Needed: the cheek that closes one side of a vehicle's removable nose cover, behind which warm electronics sit; with one on each side, that makes 120 a year. Its front edge is welded flush with the cover's face, which is the datum; the deck lies at 229 above the floor and a fixed skirt begins 204.5 back. Two M6 screws hold it to a frame post, 198.5 back and 194 and 218 up, and the post may stand 2 mm too high or too low. Two M5 screws inside, 46 back and 68 and 108 up, must be reached from outside with the vehicle on its wheels. Keep 25 mm clear of the floor.

A flat 2 mm S235 sheet is enough for a cover, and the laser cuts every feature in one pass. It measures 204 x 200, from 29 above the floor to the deck, and leaves a 0.5 mm seam to the skirt.

The post's height error goes into the screw holes. They are upright slots, 7 wide and 10 high, so an M6 screw finds its thread 2 mm up or down.

The electronics need air, and the inner screws need access. One pattern serves both: sixteen 14 mm vents in four staggered rows, 38 apart and 20 between rows. The pattern starts 46 back and 108 up, so the first vents of the first and third rows lie exactly over the two M5 screws. At least 13 mm of sheet stays between vents. With no fold, the piece fits either side.

The part in FreeCAD (millimetres):

```python
"""Side panel. A cheek of the hood, drawn as seen from the left."""

import FreeCAD as App
import Part
from FreeCAD import Vector

SHEET = 2
COARSE = {6: 7, 8: 10}  # clearance holes, ISO 273 coarse series, for screws that go into a weldment
DECK_W = 490
DECK_T = 6
DECK_Z = 235
OVERHANG = 3
FRAME_Z = DECK_Z - DECK_T
BODY_X = DECK_W / 2 - OVERHANG
FRAME_X = BODY_X - SHEET
BOX_L = 204
BOX_Z = 29
HOOD_SCREW_Z = (194, 218)
VENT_D, VENT_Y, VENT_Z, VENT_PITCH, VENT_RISE, VENT_COUNT = 14, 46, 108, 38, 20, 4
HOOD_PLAY = 2
HOOD_SLOT = 10
POST_W = 20
POST_OFFSET = 5
FRONT_POST = (FRAME_X - HOOD_PLAY - POST_W / 2, 203.5)


def slot(x, y, length, width):
    """A slot through the sheet, long along Y, centred on x, y."""
    r = width / 2
    h = length / 2 - r
    z = -SHEET / 2
    a, b = Vector(x + r, y - h, z), Vector(x + r, y + h, z)
    c, d = Vector(x - r, y + h, z), Vector(x - r, y - h, z)
    wire = Part.Wire([
        Part.LineSegment(a, b).toShape(),
        Part.Arc(b, Vector(x, y + h + r, z), c).toShape(),
        Part.LineSegment(c, d).toShape(),
        Part.Arc(d, Vector(x, y - h - r, z), a).toShape(),
    ])
    return Part.Face(wire).extrude(Vector(0, 0, SHEET))


panel = Part.makeBox(BOX_L, FRAME_Z - BOX_Z, SHEET, Vector(0, BOX_Z, -SHEET / 2))
corner = [e for e in panel.Edges if e.CenterOfMass.distanceToPoint(Vector(BOX_L, BOX_Z, 0)) < 1e-6]
panel = panel.makeFillet(SHEET, corner)

vents = [
    Part.makeCylinder(VENT_D / 2, SHEET, Vector(VENT_Y + (k + row % 2 / 2) * VENT_PITCH, VENT_Z - row * VENT_RISE, -SHEET / 2))
    for row in range(VENT_COUNT)
    for k in range(VENT_COUNT)
]
slots = [slot(FRONT_POST[1] - POST_OFFSET, z, HOOD_SLOT, COARSE[6]) for z in HOOD_SCREW_Z]
panel = panel.cut(vents + slots)

result = panel
Part.show(result)
```
